In a spray gun, a soft packing seals the paint needle. A small spring presses on it through a washer, and this piece holds the spring. Datum: the flat floor of an 11 mm bore, 52 mm down from the gun's rear; positive is forward, towards the packing.

- Forward of the floor the aluminium body is tapped M8 x 0.75 for 8 mm.
- The washer's back face lies at 7.35 mm and must stay free to move forward.
- The spring is 5.2 mm outside and gives its 12 N at a length of 4.95 mm.
- The 3 mm needle slides through the middle without touching.
- Behind the floor, a moving pin comes as near as 4.1 mm.
- The assembler can't judge tightness by feel, and works only down the 11 mm bore.
- Thinner may reach it. 20,000 a year.

The spring's load must come from geometry, not from the assembler's hand. So the screw has a 10 mm head that seats on the floor of the bore, and a cup whose floor then lies 2.4 mm ahead of it: 7.35 - 2.4 = 4.95 mm, the length at which the spring gives 12 N. The tip ends at 6.7 mm, 0.65 mm short of the washer, so only the spring touches the packing's stack.

The cup is 5.5 mm across to guide the 5.2 mm spring and leaves about 0.7 mm of wall at the thread's root. Tightening loads that wall far more than the spring's 12 N, so the assembler needs a driver set to 1 N·m. The head then clamps with about 1 / (0.2 x 0.008) = 625 N, at most 47 MPa over the wall's 13.4 mm², and even soft brass yields only above 120 MPa.

The head is 3.5 mm high, clear of the pin at 4.1 mm. A 5 mm hexagon socket, 3 mm deep, takes a long key down the bore. The needle passes a 3.5 mm drilled hole, with 0.25 mm a side. An M8 x 0.75 thread of the usual 6H/6g fit can sit up to 0.13 mm off centre, so in a close 3.1 mm hole, with only 0.05 mm a side, the needle could rub. A 1 mm ledge is left under the spring.

Brass turns and broaches easily and withstands thinner.

The part in CadQuery (millimetres):

```python
"""Packing screw. Z = 0 is the floor of the 11 mm bore; +Z points to the gun's rear, so the brief's forward distances are negative here."""

from math import cos, radians, tan
import cadquery as cq


def sink(wide, narrow=0, point=140):
    """How deep a drill's point is between two diameters."""
    return (wide - narrow) / 2 / tan(radians(point / 2))


PLAY = 0.5  # across the needle's hole, since the thread can sit 0.13 off centre
ROD_D = 3
GLAND_D, GLAND_PITCH, GLAND_TIP = 8, 0.75, -6.7
GLAND_HEAD_D, GLAND_HEAD, GLAND_AF, GLAND_SOCKET = 10, 3.5, 5, 3
SPRING_CUP_D, SPRING_CUP_DEPTH = 5.5, 4.3

r = GLAND_HEAD_D / 2
root = GLAND_D / 2 - 0.75 * GLAND_PITCH
bore_d = ROD_D + PLAY
drill_end = GLAND_HEAD - GLAND_SOCKET - 0.5
cup_end = GLAND_TIP + SPRING_CUP_DEPTH

# half section of (radius, z) corners, revolved about Z
screw = (
    cq.Workplane("XZ")
    .polyline([
        # male thread, from its chamfered tip to the relief at its shoulder
        (SPRING_CUP_D / 2, GLAND_TIP),
        (root, GLAND_TIP),
        (GLAND_D / 2, GLAND_TIP + 0.75 * GLAND_PITCH),
        (GLAND_D / 2, -1.5 * GLAND_PITCH),
        (root, -1.5 * GLAND_PITCH),
        (root, 0),
        # head
        (r, 0),
        (r, GLAND_HEAD - 0.4),
        (r - 0.4, GLAND_HEAD),
        # socket drilling, rod bore and spring cup
        (GLAND_AF / 2, GLAND_HEAD),
        (GLAND_AF / 2, drill_end),
        (bore_d / 2, drill_end - sink(GLAND_AF, bore_d)),
        (bore_d / 2, cup_end),
        (SPRING_CUP_D / 2, cup_end),
    ])
    .close()
    .revolve(360, (0, 0, 0), (0, 1, 0))
)

# hexagon socket
socket = (
    cq.Workplane("XY", origin=(0, 0, GLAND_HEAD - GLAND_SOCKET))
    .polygon(6, GLAND_AF / cos(radians(30)))
    .extrude(GLAND_SOCKET)
)

result = screw.cut(socket)
```
